A robot's tool flange, 200 mm across, has a 100 mm recess 8 mm deep, six M10 threads on a 160 mm circle and a 10 mm dowel hole 12 mm deep on the same circle, midway between two threads. The robot half of a tool changer, 186 mm across, is to be mounted on it, but its dowel stands 29 mm out and its own centring spigot, 100 mm across and 5 mm long, must also find a seat. Its six 11 mm screw holes lie over the flange's threads. Make the intermediate piece, 150 a year, for a 150 kg tool, 1.5 kN m of twist and 3 kN m of bending, as light as is sensible at the end of a long arm.

The dowel sets the thickness. It may enter the flange by 12 mm at most, so at least 17 mm must lie between. At 20 mm it enters by 9 mm and still locates flange and changer directly. The adapter therefore needs only a clearance hole there, and adds no error in angle.

Centring passes through two turned steps: a 5 mm spigot below fits the flange's recess, and a 100 mm recess above, 6 mm deep, takes the changer's spigot. They lie on opposite faces, so the disc is turned over between them, and the second setting is clocked to the first within 0.02 mm to make them run true to each other.

Aluminium 6061 keeps it light, and a 60 mm bore takes out the idle middle. The disc is 200 mm across, as wide as the flange, and weighs 1.5 kg. A rim outside the flange carries nothing: a 232 mm disc weighs 0.6 kg more and holds no better.

Six long M10 screws clamp changer, adapter and flange in one stack. At about 45 kN each, friction holds 6 × 45,000 × 0.12 × 0.08 = 2.6 kN m against the 1.5 kN m of twist, so the adapter has no threads of its own.

The model, in CadQuery:

```python
"""Changer adapter."""

import math
import cadquery as cq


def polar(radius, angle, about=(0, 0)):
    return (about[0] + radius * math.cos(math.radians(angle)), about[1] + radius * math.sin(math.radians(angle)))


def ring(circle, count, about=(0, 0), turn=0):
    """A bolt circle that starts half a pitch past the x axis."""
    return [polar(circle / 2, turn + 360 * (k + 0.5) / count, about) for k in range(count)]


CLEAR = {3: 3.2, 4: 4.5, 5: 5.5, 6: 6.6, 8: 9, 10: 11, 12: 13.5, 16: 17.5, 20: 22, 24: 26}
LEAD_IN = 0.8
PLAY = 0.06  # off a spigot
FLANGE_BOLTS, FLANGE_DOWEL = ring(160, 6), [(80, 0)]  # ISO 9409-1-160-6-M10
FLANGE_RECESS = (100, 8)
CHANGER = (20, 62, 105, 186)  # adapter, master and tool side end here; body across
CHANGER_ADAPTER_D = 200  # as wide as the flange

CHANGER_PILOT = (FLANGE_RECESS[0] - PLAY) / 2

spigot = cq.Workplane("XY").circle(CHANGER_PILOT).extrude(-5).faces("<Z").edges().chamfer(LEAD_IN)

result = (
    cq.Workplane("XY")
    .circle(CHANGER_ADAPTER_D / 2)
    .extrude(CHANGER[0])
    .faces("<Z or >Z")
    .edges()
    .chamfer(1)
    .union(spigot)
    .faces(">Z")
    .workplane()
    .hole(FLANGE_RECESS[0], 6)
    .faces(">Z")
    .edges(cq.selectors.RadiusNthSelector(0))
    .chamfer(LEAD_IN)
    .faces(">Z")
    .workplane()
    .hole(60)
    .faces(">Z")
    .workplane()
    .pushPoints(FLANGE_BOLTS + FLANGE_DOWEL)
    .hole(CLEAR[10])
)
```
